- Rear half of the case of a rack power unit; the unit hangs from it.
- Datum: cord end, centre line, rear face; mm.
- A front tray, 1171.3 × 58.3 outside, nests in it. The closed case is 1175 × 62 × 44.4.
- The tray's M3 threads: both sides at x = 20, 303.75, 587.5, 871.25 and 1155, 32.4 from the rear; cord end at y = ±21.5, 14.4 from the rear. Nothing may stand proud there.
- A cable gland, 27.8 across, is already on the tray's cord end, 22.2 from the rear. The tray goes in from the front.
- Rear threads on the centre line: M4 at x = 92, 276.35 and 898.65; M5 earth at 1163. M4 earth stud inside at (26, -13).
- Loads at the M4 points at 276.35 and 898.65: 27 N of weight, 70 N pull, and 100 N along the case, toward the cord end, from a pull on the cord.
- At most 0.9 kg. Indoor, -5 to 45 °C. 5,000 a year, without dedicated tooling.

The mass limit settles the metal. The rear half has about 175,000 mm² of sheet: 0.70 kg in 1.5 mm aluminium 5052, but 1.37 kg in 1 mm steel. It is turret punched, folded on four edges and powder coated, with the earth points masked. No dedicated tool is needed.

The ends are flanges of the same sheet, so there are no caps. Walls stop 2 mm short of each corner, and reliefs at the floor let the four bends form without tearing. All bends have a 1.5 mm inside radius.

The gland is in place before the pan arrives, so the cord end has a slot, 29 mm wide and open to the front, that slides over it with 0.6 mm a side. The twelve case screws sit in 90° countersinks, 5.6 mm wide, and stay flush.

The sheet is too thin to tap for the hanging loads. I punch 5.4 mm holes for M4 clinch nuts and 6.4 mm for the M5.

CAD program (CadQuery, mm):

```python
"""Pan."""

import cadquery as cq

LENGTH, WIDTH, DEPTH = 1175, 62, 44.4
SHEET, BEND_R = 1.5, 1.5
CORNER = 2  # notch between side wall and end flange
RELIEF = BEND_R + SHEET + 0.5
SIDE_X = [20 + i * (LENGTH - 40) / 4 for i in range(5)]  # side screws
SIDE_Z, END_Y, END_Z = -12, (-21.5, 21.5), -30  # two more tie the cord end to the pan
M3_CLEAR = 3.4
SINK_D = 5.6
CLINCH_HOLE = {4: 5.4, 5: 6.4}
PEG_PITCH = 622.3  # rack keyholes 14 U apart
PEG_X = [(LENGTH - PEG_PITCH) / 2, (LENGTH + PEG_PITCH) / 2]
BRACKET_X, EARTH_X = 92, LENGTH - 12
STUD_D = 4
PAN_STUD = (26, -13)
GLAND_SLOT = 29  # the pan slides over the gland, which sits in the front tray
UP = (True, True, False)


def channel(workplane, width, height):
    """Section of a folded channel that stands on its back."""
    outer_r = BEND_R + SHEET
    return (
        workplane.moveTo(-width / 2, height)
        .vLineTo(outer_r)
        .tangentArcPoint((outer_r, -outer_r))
        .hLineTo(width / 2 - outer_r)
        .tangentArcPoint((outer_r, outer_r))
        .vLineTo(height)
        .hLine(-SHEET)
        .vLineTo(outer_r)
        .tangentArcPoint((-BEND_R, -BEND_R))
        .hLineTo(-width / 2 + outer_r)
        .tangentArcPoint((-BEND_R, BEND_R))
        .vLineTo(height)
        .close()
    )


REAR_NUTS = [(x, 4) for x in (*PEG_X, BRACKET_X)] + [(EARTH_X, 5)]


def tray():
    """A sheet with its four edges folded up."""
    sides = channel(cq.Workplane("YZ", origin=(RELIEF, 0, 0)), WIDTH, DEPTH).extrude(LENGTH - 2 * RELIEF)
    ends = channel(cq.Workplane("XZ", origin=(LENGTH / 2, 0, 0)), LENGTH, DEPTH).extrude(
        WIDTH / 2 - RELIEF, both=True
    )
    # above the reliefs the walls run on to the corners
    above = cq.Workplane("XY", origin=(LENGTH / 2, 0, RELIEF))
    side_walls = above.rarray(1, WIDTH - SHEET, 1, 2).box(
        LENGTH - 2 * CORNER, SHEET, DEPTH - RELIEF, centered=UP
    )
    end_walls = (
        cq.Workplane("XY", origin=(LENGTH / 2, 0, RELIEF))
        .rarray(LENGTH - SHEET, 1, 2, 1)
        .box(SHEET, WIDTH - 2 * CORNER, DEPTH - RELIEF, centered=UP)
    )
    return sides.union(ends).union(side_walls).union(end_walls)


pan = tray()
for x, size in REAR_NUTS:
    pan = pan.cut(cq.Workplane("XY").center(x, 0).circle(CLINCH_HOLE[size] / 2).extrude(SHEET))
pan = pan.cut(cq.Workplane("XY").center(*PAN_STUD).circle(STUD_D / 2).extrude(SHEET))
pan = pan.cut(
    cq.Workplane("YZ", origin=(0, 0, DEPTH)).slot2D(DEPTH + GLAND_SLOT, GLAND_SLOT, 90).extrude(SHEET)
)
pan = (
    pan.copyWorkplane(cq.Workplane("XZ", origin=(0, -WIDTH / 2, DEPTH + SIDE_Z)))
    .pushPoints([(x, 0) for x in SIDE_X])
    .cskHole(M3_CLEAR, SINK_D, 90, SHEET)
    .copyWorkplane(cq.Workplane("ZX", origin=(0, WIDTH / 2, DEPTH + SIDE_Z)))
    .pushPoints([(0, x) for x in SIDE_X])
    .cskHole(M3_CLEAR, SINK_D, 90, SHEET)
    .copyWorkplane(cq.Workplane("ZY", origin=(0, 0, DEPTH + END_Z)))
    .pushPoints([(0, y) for y in END_Y])
    .cskHole(M3_CLEAR, SINK_D, 90, SHEET)
)

result = pan
```
